Two screw drives on a rover, the worm in the arm's elbow and the feed screw of its drill, each push along their axis on a ball bearing of 22 mm outside and 8 mm inside diameter that lies flush in a nylon housing. A retainer must hold the bearing's outer ring against up to 1,400 N, fixed by two M4 screws 18 mm to each side of the axis, while the inner ring, 12.5 mm across, and a 10 mm washer turn freely in its middle. Four are needed a year.

A flat plate across the bearing does this, and its strength decides the alloy. An 18 mm hole clears the inner ring and the washer, and leaves a 2 mm lip on the outer ring.

Each screw takes 700 N. Between screw and lip this bends the plate with 700 × 11.6 = 8.1 N m at its middle, where 12 x 4 mm of metal remain beside the hole. That gives 254 MPa. 5052 sheet would yield, and 6061 would have hardly any margin; 7075-T6 yields at about twice the stress.

The outline is a 30 mm disc drawn out to a 12 mm ear round each screw, which keeps the full width where the bending is greatest. It is laser-cut from 4 mm plate. The screw holes are then drilled and countersunk in a jig, so the heads lie flush.

The model, in build123d:

```python
"""Bearing cap."""

import math
from build123d import *

Z = Vector(0, 0, 1)
CLEAR = {2.5: 2.9, 3: 3.4, 4: 4.5, 5: 5.5, 6: 6.6}
COUNTERSINK = {3: 6.8, 4: 9, 6: 13.6}


def sin(degrees):
    return math.sin(math.radians(degrees))


def cos(degrees):
    return math.cos(math.radians(degrees))


def ring_of(diameter, count, z=0, start=0):
    """Points evenly spaced on a bolt circle."""
    return [Vector(diameter / 2 * cos(start + 360 * k / count), diameter / 2 * sin(start + 360 * k / count), z) for k in range(count)]


THRUST_SCREWS, THRUST_CAP = ring_of(36, 2, start=90), 4  # the cap of a thrust bearing


def facing(at, way, along=None):
    """A place whose z points along way."""
    return Location(Plane(Vector(at), x_dir=along, z_dir=way))


def boss(d, spots, way, length, mode=Mode.ADD):
    with Locations(*[facing(spot, way) for spot in (spots if isinstance(spots, list) else [spots])]):
        Cylinder(d / 2, length, align=(Align.CENTER, Align.CENTER, Align.MIN), mode=mode)


def hole(d, spots, way, depth):
    boss(d, spots, way, depth, Mode.SUBTRACT)


def cone(d0, d1, spots, way, length, mode=Mode.SUBTRACT):
    with Locations(*[facing(spot, way) for spot in (spots if isinstance(spots, list) else [spots])]):
        Cone(d0 / 2, d1 / 2, length, align=(Align.CENTER, Align.CENTER, Align.MIN), mode=mode)


def countersunk(d, spots, way, depth):
    hole(CLEAR[d], spots, way, depth)
    cone(COUNTERSINK[d], CLEAR[d], spots, way, (COUNTERSINK[d] - CLEAR[d]) / 2)


def belt_outline(plane, a, ra, b, rb):
    """Two circles and their outer tangents."""
    a, b = Vector(a), Vector(b)
    along = (b - a).normalized()
    turn = math.degrees(math.acos((ra - rb) / (b - a).length))
    left, right = along.rotate(Axis.Z, turn), along.rotate(Axis.Z, -turn)
    with BuildSketch(plane) as sketch:
        with BuildLine():
            ThreePointArc(a + left * ra, a - along * ra, a + right * ra)
            Line(a + right * ra, b + right * rb)
            ThreePointArc(b + right * rb, b + along * rb, b + left * rb)
            Line(b + left * rb, a + left * ra)
        make_face()
    return sketch.sketch


with BuildPart() as cap:  # holds the worm's or the feed screw's thrust bearing by its outer ring
    for spot in THRUST_SCREWS:
        extrude(belt_outline(Plane.XY, (0, 0), 15, spot, 6), THRUST_CAP, dir=Z)
    hole(18, (0, 0, 0), Z, THRUST_CAP)
    countersunk(4, THRUST_SCREWS, Z, THRUST_CAP)

result = cap.part
```
